A posable lamp arm is held at its shoulder by friction alone, and this piece provides the fixed rubbing face on each side. It is fixed to a side frame.

Take the shoulder axis and the lamp's middle plane as datum. The arm's 26 mm round boss has its face 6 mm from the middle, square to the axis. The frame's inner face crosses the axis at 9 mm and leans 11 degrees, closer to the arm toward the top. In it is a blind mortise 14.2 x 3.7 mm and 1.5 mm deep, with round ends, lying level and centred 6.5 mm up the face from the axis. A 5 mm post passes through.

A spring squeezes the joint with 18 N. The arm's weight makes 0.046 N m, and the two faces together should slip at about twice that. Indoor use, dry in winter. Quantity: 200 a year.

Between a leaning frame and a square arm the gap is a wedge, so the piece is one too: 3 mm thick on the axis, with an 11 degree back. I rout it from 6 mm birch plywood with the rubbing face up and leave that face as the sheet has it. The slope and key follow on an angle plate.

At 24 mm diameter the mean rubbing radius is about 8.4 mm. With friction of 0.3, two faces slip at 2 x 0.3 x 18 x 8.4 = 91 N mm, which is twice the arm's weight.

A full circle would run out to a 0.7 mm edge at the top, so a flat 10 mm above the axis ends it at about 1.1 mm. The stub tenon, 14 x 3.5 x 1.2 mm, places the disc and stops it from being glued on turned, which would tilt the rubbing face. The hole is 5.4 mm, with a 0.4 mm chamfer on the rubbing side.

The part in CadQuery (millimetres):

```python
"""Wedge disc. The face that the arm rubs on lies on z = 0; the sloping face, with its stub tenon, is glued to the frame."""

import math
import cadquery as cq

LEAD_IN = 0.4  # chamfer at the mouths of holes and the tips of tenons
PIVOT_HOLE = 5.4  # runs on the 5 mm post
LEAN = 11
WEDGE_D = 24
WEDGE_T = 3  # on the axis
WEDGE_FLAT = 10  # takes off the feather edge
KEY_L, KEY_W, KEY_H, KEY_RISE = 14, 3.5, 1.2, 6.5  # stub tenon above the axis, which places and clocks the disc on the frame
SIN, COS, TAN = (f(math.radians(LEAN)) for f in (math.sin, math.cos, math.tan))

slope = cq.Plane(origin=(0, 0, WEDGE_T), xDir=(1, 0, 0), normal=(0, SIN, COS))

wedge = (
    cq.Workplane("YZ")
    .polyline([
        (-WEDGE_D, 0),
        (WEDGE_FLAT, 0),
        (WEDGE_FLAT, WEDGE_T - WEDGE_FLAT * TAN),
        (-WEDGE_D, WEDGE_T + WEDGE_D * TAN),
    ])
    .close()
    .extrude(WEDGE_D, both=True)
)
key = (
    cq.Workplane(slope)
    .center(0, KEY_RISE)
    .slot2D(KEY_L, KEY_W)
    .extrude(KEY_H)
    .faces(">Z")
    .chamfer(LEAD_IN)
)
disc = (
    cq.Workplane("XY")
    .circle(WEDGE_D / 2)
    .extrude(2 * WEDGE_T)
    .intersect(wedge)
    .union(key)
    .faces("<Z")
    .workplane(origin=(0, 0, 0))
    .cskHole(PIVOT_HOLE, PIVOT_HOLE + 2 * LEAD_IN, 90)
)

result = disc
```
